We need 400 gears a year for the base joint of a heavy robot. The gear sits on the reducer's hollow input sleeve, which is 122 mm across with a 106 mm bore, 31 mm long at the seat, and has a key 8 mm wide and 28 long that stands 3 mm proud. Below the seat is a 134 mm shoulder.

It meshes with a motor pinion of module 3 and 21 teeth, whose axis is 159 mm away. The pinion brings 27 N m continuously and 80 N m at peak, at up to 4,500 rpm, in both directions. The room round the gear is 270 mm across and holds oil. Backlash shows at the end of the arm, so the gear may not work loose on its sleeve. Our shop hobs teeth but can't grind them.

The centre distance fixes the teeth: 2 × 159 / 3 − 21 = 85. The tip circle is 261 mm, which leaves 4.5 mm all round.

Face width is 30 mm, nearly the full seat. At peak the tooth force is 80 / 0.0315 = 2,540 N, and the flank pressure comes to about 610 MPa. That calls for a hard surface, but carburised teeth distort and would need grinding. So I use 42CrMo4, quenched and tempered first, then hobbed, finish-hobbed and nitrided. Nitriding leaves the form as cut.

The bore is ground last, true to the pitch circle, with 0.09 mm of interference for a shrink fit. That stops the gear from creeping under reversals. A keyway runs right through as a second hold. The body is a plain ring without web or hub, since the sleeve's shoulder already sets its height.

The model, in build123d:

```python
"""A1 gear."""

import math
from functools import cache
from build123d import *

KEY = {19: (6, 6, 28, 3.5, 2.8), 32: (10, 8, 50, 5, 3.3)}  # DIN 6885 by shaft: width, height, length, depth in shaft and hub
SHAFT_KEY = {3: (12, 1.8, 1.4), 4: (12, 2.5, 1.8), 5: (12, 3, 2.3), 8: (28, 4, 3.3)}  # DIN 6885 B by width: length, depth in shaft and hub; hollow shafts take a smaller key
SHRINK = {15: 0.03, 25: 0.05, 35: 0.06, 45: 0.08, 122: 0.09}  # interference on ground seats by diameter: twice their tolerance
SNUG = 0.012  # interference of bearings and keyed gears that shoulders and rings hold
A1_MODULE = 3
A1_TEETH = (21, 85)
A1_GEAR_W = 30
A1_SLEEVE = 122
A1_SEAL = (120, 140, 7)
WRIST_MODULE, WRIST_TEETH, GEAR_W = 2, {"A4": (35, 37), "A5": (35, 41), "A6": (31, 32)}, 12
GEAR_AT = {"A4": 103, "A5": 131, "A6": 159}  # front of each gear's teeth, behind A3
HUB_SEAL, HUB_BEARING, HUB_L = 13, 18, 27  # from there: seal and bearing of the next shaft inside
NESTED = {"A4": ("A5 shaft seal", "6905"), "A5": ("A6 shaft seal", "6002")}
SHAFT = {"A4": (35, 28, 717), "A5": (25, 19.3, 833), "A6": (15, 0, 798)}  # diameter, bore, x of the front end
BACKLASH = 0.1
GEAR_KEY = {"A1": 8, "A4": 3, "A5": 3, "A6": 5, "cross": 5}  # the keyways of A4 and A5 are filled with sealant
SPUR_TEETH = (25, 33)
MITRE = {"A5": (57.5, 9, 30, 24, 43, 40), "A6": (38, 8, 15, 13, 27, 26)}  # pitch circle, face, bore, hub from, hub to, hub
BEARING = {
    "6001": (12, 28, 8), "6002": (15, 32, 9), "6206": (30, 62, 16), "6306": (30, 72, 19), "6905": (25, 42, 9), "6906": (30, 47, 9), "6907": (35, 55, 10),
    "16010": (50, 80, 10), "30202": (15, 35, 11.75), "HK1512": (15, 21, 12), "HK152012": (15, 20, 12), "GE45": (45, 68, 32),
}
SEAL = {  # rotary shaft seals: shaft, bore, width
    "Shaft seal": A1_SEAL, "A4 shaft seal": (35, 47, 7), "A5 shaft seal": (25, 40, 5), "A6 shaft seal": (15, 30, 5), "Bevel shaft seal": (15, 21, 4), "Neck seal": (30, 72, 10), "Fork seal": (50, 80, 5),
}


def polar(r, angle):
    return r * math.cos(math.radians(angle)), r * math.sin(math.radians(angle))


def plane(origin, z, x=None):
    return Plane(origin=origin, z_dir=z, x_dir=x or ((0, 1, 0) if abs(z[0]) > 0.9 else (1, 0, 0)))


def level(z, x=0, y=0):
    return plane((x, y, z), (0, 0, 1))


def corners(points):
    """An outline's corners, with those that carry a third number chamfered by it."""
    out = []
    for before, p, after in zip([points[-1], *points], points, [*points[1:], points[0]]):
        here = Vector(p[0], p[1])
        ways = [(Vector(q[0], q[1]) - here).normalized() * p[2] for q in (before, after)] if len(p) > 2 else [Vector()]
        out += [((here + way).X, (here + way).Y) for way in ways]
    return out


def radii(profile):
    """A turned profile of (diameter, z[, chamfer]) as (radius, z)."""
    return corners([(p[0] / 2, *p[1:]) for p in profile])


def outline(points, z=0.0):
    """A face through points (x, y[, corner radius])."""
    area = sum(p[0] * q[1] - p[1] * q[0] for p, q in zip(points, [*points[1:], points[0]]))
    face = Face(Wire.make_polygon([(p[0], p[1], z) for p in points[:: 1 if area > 0 else -1]]))
    for x, y, r in (p for p in points if len(p) > 2):
        face = face.fillet_2d(r, [face.vertices().sort_by_distance((x, y, z))[0]])
    return face


def oblong(w, h, r, x=0, y=0):
    return outline([(x + i * w / 2, y + j * h / 2, *([r] if r else [])) for i, j in ((-1, -1), (1, -1), (1, 1), (-1, 1))])


def turn(profile, on=Plane.XY, mode=Mode.ADD):
    """Feature: revolves a profile of (diameter, z[, chamfer])."""
    revolve(on * Face(Wire.make_polygon([(r, 0, z) for r, z in radii(profile)])), Axis(on.origin, on.z_dir), mode=mode)


def pad(face, on, height, taper=0, mode=Mode.ADD):
    """Feature: extrudes a face that is drawn on a plane."""
    extrude(on * face, abs(height), dir=on.z_dir * math.copysign(1, height), taper=taper, mode=mode)


def spur(module, teeth):
    """The face of an involute spur gear, a tooth on +x."""
    r = module * teeth / 2
    base, root, tip = r * math.cos(math.radians(20)), r - 1.25 * module, r + module
    involute = lambda q: math.tan(a := math.acos(min(1, base / q))) - a
    half = lambda q: math.degrees((math.pi * module / 2 - BACKLASH) / (2 * r) + involute(r) - involute(q))
    start, edges = max(base, root), []
    flank = [start + (tip - start) * f for f in (0, 0.4, 1)]
    for k in range(teeth):
        a, step = 360 * k / teeth, 360 / teeth
        for side in (-1, 1):
            edges.append(Edge.make_three_point_arc(*(polar(q, a + side * half(q)) for q in flank)))
            if start > root:
                edges.append(Edge.make_line(polar(root, a + side * half(start)), polar(start, a + side * half(start))))
        edges.append(Edge.make_three_point_arc(polar(tip, a - half(tip)), polar(tip, a), polar(tip, a + half(tip))))
        edges.append(Edge.make_three_point_arc(polar(root, a + half(start)), polar(root, a + step / 2), polar(root, a + step - half(start))))
    return Face(Wire.combine(edges)[0])


def teeth_on(module, teeth, z0, z1):
    """Feature: cuts the tooth spaces into a turned blank."""
    pad(Face(Wire.make_circle(module * (teeth / 2 + 2)), [spur(module, teeth).outer_wire()]), level(z0 - 1), z1 - z0 + 2, mode=Mode.SUBTRACT)


def tip_d(module, teeth):
    return module * (teeth + 2)


def keyway(shaft, on, length, key=None):
    """Feature: the keyway of a hub, for a motor's key or for one of this width."""
    width, depth = (key, SHAFT_KEY[key][2]) if key else (KEY[shaft][0], KEY[shaft][4])
    pad(oblong(shaft / 2 + depth, width, 0, (shaft / 2 + depth) / 2, 0), on, length, mode=Mode.SUBTRACT)


CROSS_D = MITRE["A6"][2]
GEAR_BORE = {"A1": A1_SLEEVE, "cross": CROSS_D, **{a: SHAFT[a][0] for a in SHAFT}}


def gear_profile(name):
    if name == "A1":
        d, bore = tip_d(A1_MODULE, A1_TEETH[1]), A1_SLEEVE - SHRINK[A1_SLEEVE]
        return [(bore, 0, 1), (d, 0, 0.5), (d, A1_GEAR_W, 0.5), (bore, A1_GEAR_W, 1)]
    if name == "cross":
        d = tip_d(WRIST_MODULE, SPUR_TEETH[0])
        return [(CROSS_D, -6, 0.5), (26, -6, 0.5), (26, 0), (d, 0, 0.5), (d, GEAR_W, 0.5), (CROSS_D, GEAR_W, 0.5)]
    if name == "idler":
        d, bore = tip_d(WRIST_MODULE, SPUR_TEETH[1]), BEARING["6001"][1] - SNUG
        return [(bore, -1, 0.5), (40, -1), (40, 0), (d, 0, 0.5), (d, GEAR_W, 0.5), (40, GEAR_W), (40, 17), (bore, 17, 0.5), (bore, 9), (24, 9), (24, 7), (bore, 7)]
    d, bore, (front, reach) = tip_d(WRIST_MODULE, WRIST_TEETH[name][1]), SHAFT[name][0] + SNUG - SHRINK[SHAFT[name][0]], {"A4": (41, 2), "A5": (30, 1), "A6": (19, 1)}[name]
    nose = [(bore, -reach, 0.4), (front, -reach), (front, 0), (d, 0, 0.5), (d, GEAR_W, 0.5)]
    if name == "A6":
        return [*nose, (front, GEAR_W), (front, GEAR_W + 3), (bore, GEAR_W + 3, 0.4)]
    seal, seat = SEAL[NESTED[name][0]][1], BEARING[NESTED[name][1]][1] - SNUG  # they carry the next shaft inside
    hub = round(seat) + 12
    return [*nose, (hub, GEAR_W), (hub, HUB_L, 0.5), (seat, HUB_L, 0.5), (seat, HUB_BEARING), (seal, HUB_BEARING), (seal, HUB_SEAL), (bore, HUB_SEAL)]


GEAR = {"A1": (A1_MODULE, A1_TEETH[1], A1_GEAR_W), "cross": (WRIST_MODULE, SPUR_TEETH[0], GEAR_W), "idler": (WRIST_MODULE, SPUR_TEETH[1], GEAR_W), **{a: (WRIST_MODULE, WRIST_TEETH[a][1], GEAR_W) for a in GEAR_AT}}


@cache
def make_gear(name):
    module, teeth, width = GEAR[name]
    with BuildPart() as gear:
        turn(gear_profile(name))
        teeth_on(module, teeth, 0, width)
        if name in GEAR_KEY:
            keyway(GEAR_BORE[name], level(-10), width + 20, GEAR_KEY[name])
    return gear.part


result = make_gear('A1')
```
